Enclose the dolly's power electronics under its chassis and cool them: 40 W mean loss, 45 °C room. Datum: chassis underside, dolly's middle. M5 threads: x −350, −160, 30, 220; y ±127. Free room: x −410 to 280; y ±125 from 11 mm down.

Units with M4 base threads (spacing): supply 240×115×41 (180×80), drive 140×80×30 (110×56), relay 100×45×45 (70), changeover 100×60×35 (70), dynamic brake 70×50×40 (44), contactor 50×44×55 (34), resistor 130×40×20 (100).

Two forked switches hang underneath at x 0, y ±76, M3 screws 24 apart across, each lead through a 12 mm grommet in the floor; the fork's root, 11 mm below their mounting face, must clear flags topping out 143.5 mm down. Strikers, 20×30, pass at (−112.5, 24) and (112.5, −24) and lean on the tray with 3.4 kN lengthwise. M16 glands: three at the +x end, two at the other. The supply takes 100–240 V mains, so the tray needs an M4 earth screw. 60 yearly.

The switches, not the units, set the depth. With the floor's underside 128 mm down, the fork's root lies at 139 mm and passes the flags with 4.5 mm to spare. The tallest unit needs only 55 mm, and the rest is room for wiring.

One sheet of 1.5 mm aluminium, laser-cut and folded, makes a tray 630 × 230 mm. The units are screwed flat to its floor, so it is their heat sink. Floor and walls have about 0.37 m²; at 5 W/m²K, 40 W warms them by 22 K. Black powder coat helps them radiate. An M4 press nut in the floor at (40, 0) takes the earth screw; the coat is masked round it, so that the lug meets bare metal.

Lips 22 mm wide turn outward along the long sides and take the eight screws. They are folded first, then the ends, then the long walls, which close over the ends' edges.

The striker slots are 20.8 × 32 mm. A 30 mm edge carries 3,400 / (30 × 1.5) = 76 MPa, which the sheet can bear.

The part in CadQuery (millimetres):

```python
"""Tray. With chassis and deck it closes in the supply and the drive, and its walls shed their heat.
z = 0 is the underside of its floor, 128 mm below the chassis; x and y run from the dolly's middle."""

import cadquery as cq

SIDES = (-1, 1)
CLEARANCE = {3: 3.4, 4: 4.5, 5: 5.5, 6: 6.6, 8: 9, 10: 11}
CLINCH = {3: (4.2, 6.3, 1.5), 4: (5.4, 7.9, 2)}  # shank, body, height
SHEET = 1.5
RAIL_L = 1500
SLEEPER_W = 40
SLEEPER_PITCH = 455
FLAG_LANE = 76
BARRIER_LANE = 24
DECK_Z = 218
CHASSIS_T = 10
CHASSIS_Z = DECK_Z - SHEET - CHASSIS_T
TRAY_FROM, TRAY_TO, TRAY_W, TRAY_Z, TRAY_LIP = -380, 250, 230, 78.5, 22
TRAY_SCREW_XY = [(x, s * (TRAY_W / 2 + 12)) for x in (-350, -160, 30, 220) for s in SIDES]
GLAND_D, GLAND_Y, GLAND_ZS = 16, 85, {"encoder": 136, "motor": 164, "stop": 192}
SENSOR_SCREW_Y, SENSOR_HOLE = 12, 12
SENSOR_LEAD_XY = [(24, s * (FLAG_LANE - SENSOR_SCREW_Y)) for s in SIDES]
STRIKER_T = 20
STRIKER_W = 30
BUMPER_L = 40
TRAY_EARTH_XY = (40, 0)
UNITS = {"Dolly supply": (240, 115, 41, [(sx * 90, sy * 40) for sx in SIDES for sy in SIDES]),
         "Changeover": (100, 60, 35, [(-35, 0), (35, 0)]),
         "Contactor": (50, 44, 55, [(-17, 0), (17, 0)]),
         "Safety relay": (100, 45, 45, [(-35, 0), (35, 0)]),
         "Dynamic brake": (70, 50, 40, [(-22, 0), (22, 0)]),
         "Travel drive": (140, 80, 30, [(sx * 55, sy * 28) for sx in SIDES for sy in SIDES]),
         "Braking resistor": (130, 40, 20, [(-50, 0), (50, 0)]),
         "Lift supply": (220, 62, 31, [(-85, 0), (85, 0)]),
         "Lift drive": (140, 26, 80, [(-55, 0), (55, 0)])}
TRAY_UNITS = {"Dolly supply": (-130, -53), "Changeover": (-305, 55), "Safety relay": (-312, -55), "Contactor": (-190, 70),
              "Travel drive": (130, 62), "Dynamic brake": (165, -25), "Braking resistor": (130, -82)}
KINGPIN_X, WHEEL_X = 410, 52
RUN = RAIL_L / 2 - KINGPIN_X - WHEEL_X - 18  # to either side of the middle of this one section; a laid track has any length
STRIKER_X = RUN + BUMPER_L + (STRIKER_T + SLEEPER_W - SLEEPER_PITCH) / 2  # at the end of the run its bumper meets the barrier


def shifted(points, by):
    return [(x + by[0], y + by[1]) for x, y in points]


def drills(plane, offset, points, d, depth):
    return cq.Workplane(plane).workplane(offset=offset).pushPoints(points).circle(d / 2).extrude(depth)


STRIKERS = [(-STRIKER_X, BARRIER_LANE), (STRIKER_X, -BARRIER_LANE)]

t, half, x0, x1 = SHEET, TRAY_W / 2 - 2 * SHEET, TRAY_FROM + 2 * SHEET, TRAY_TO - 2 * SHEET
length, wall_h, lap = x1 - x0, CHASSIS_Z - TRAY_Z - 4 * t, t - 0.7
side_top = 2 * t + wall_h  # where the side walls fold out into the lips
end_top = side_top + t + lap
lip_y = half + 3 * t
height = CHASSIS_Z - TRAY_Z

# floor, side walls and lips, with the corners of the sheet relieved at both ends
side_outline = (
    cq.Workplane("XZ")
    .polyline([(x0, -t), (x1, -t), (x1, 2 * t), (TRAY_TO, 4 * t), (TRAY_TO, height + t),
               (TRAY_FROM, height + t), (TRAY_FROM, 4 * t), (x0, 2 * t)])
    .close()
    .extrude(TRAY_W, both=True)
)
sides = (
    cq.Workplane("YZ")
    .moveTo(0, 0)
    .lineTo(half, 0)
    .tangentArcPoint((half + 2 * t, 2 * t), relative=False)
    .lineTo(half + 2 * t, side_top)
    .tangentArcPoint((lip_y, side_top + t), relative=False)
    .lineTo(TRAY_W / 2 + TRAY_LIP, side_top + t)
    .lineTo(TRAY_W / 2 + TRAY_LIP, height)
    .lineTo(lip_y, height)
    .tangentArcPoint((half + t, side_top), relative=False)
    .lineTo(half + t, 2 * t)
    .tangentArcPoint((half, t), relative=False)
    .lineTo(0, t)
    .close()
    .extrude(length, both=True)
    .intersect(side_outline)
    .mirror("XZ", union=True)
)

# floor and end walls, which stand between the side walls
end_outline = (
    cq.Workplane("YZ")
    .polyline([(-half, -t), (half, -t), (half, 2 * t), (half + lap, 2 * t + lap), (half + lap, end_top + t),
               (-half - lap, end_top + t), (-half - lap, 2 * t + lap), (-half, 2 * t)])
    .close()
    .extrude(length, both=True)
)
ends = (
    cq.Workplane("XZ")
    .moveTo(x0, 0)
    .lineTo(x1, 0)
    .tangentArcPoint((TRAY_TO, 2 * t), relative=False)
    .lineTo(TRAY_TO, end_top)
    .lineTo(TRAY_TO - t, end_top)
    .lineTo(TRAY_TO - t, 2 * t)
    .tangentArcPoint((x1, t), relative=False)
    .lineTo(x0, t)
    .tangentArcPoint((TRAY_FROM + t, 2 * t), relative=False)
    .lineTo(TRAY_FROM + t, end_top)
    .lineTo(TRAY_FROM, end_top)
    .lineTo(TRAY_FROM, 2 * t)
    .tangentArcPoint((x0, 0), relative=False)
    .close()
    .extrude(TRAY_W, both=True)
    .intersect(end_outline)
)

unit_screws = [p for name, at in TRAY_UNITS.items() for p in shifted(UNITS[name][3], at)]
sensor_screws = [(0, s * FLAG_LANE + k * SENSOR_SCREW_Y) for s in SIDES for k in SIDES]

tray = (
    sides.union(ends)
    .cut(drills("YZ", TRAY_TO, [(GLAND_Y, z - TRAY_Z) for z in GLAND_ZS.values()], GLAND_D + 0.4, -t))
    .cut(drills("YZ", TRAY_FROM, [(s * GLAND_Y, GLAND_ZS["motor"] - TRAY_Z) for s in SIDES], GLAND_D + 0.4, t))
    .cut(drills("XY", height, TRAY_SCREW_XY, CLEARANCE[5], -t))
    .cut(drills("XY", 0, unit_screws, CLEARANCE[4], t))
    .cut(drills("XY", 0, sensor_screws, CLEARANCE[3], t))
    .cut(drills("XY", 0, SENSOR_LEAD_XY, SENSOR_HOLE, t))
    .cut(drills("XY", 0, [TRAY_EARTH_XY], CLINCH[4][0], t))
    .cut(cq.Workplane("XY").pushPoints(STRIKERS).box(STRIKER_T + 0.8, STRIKER_W + 2, 2 * t))
)

result = tray
```
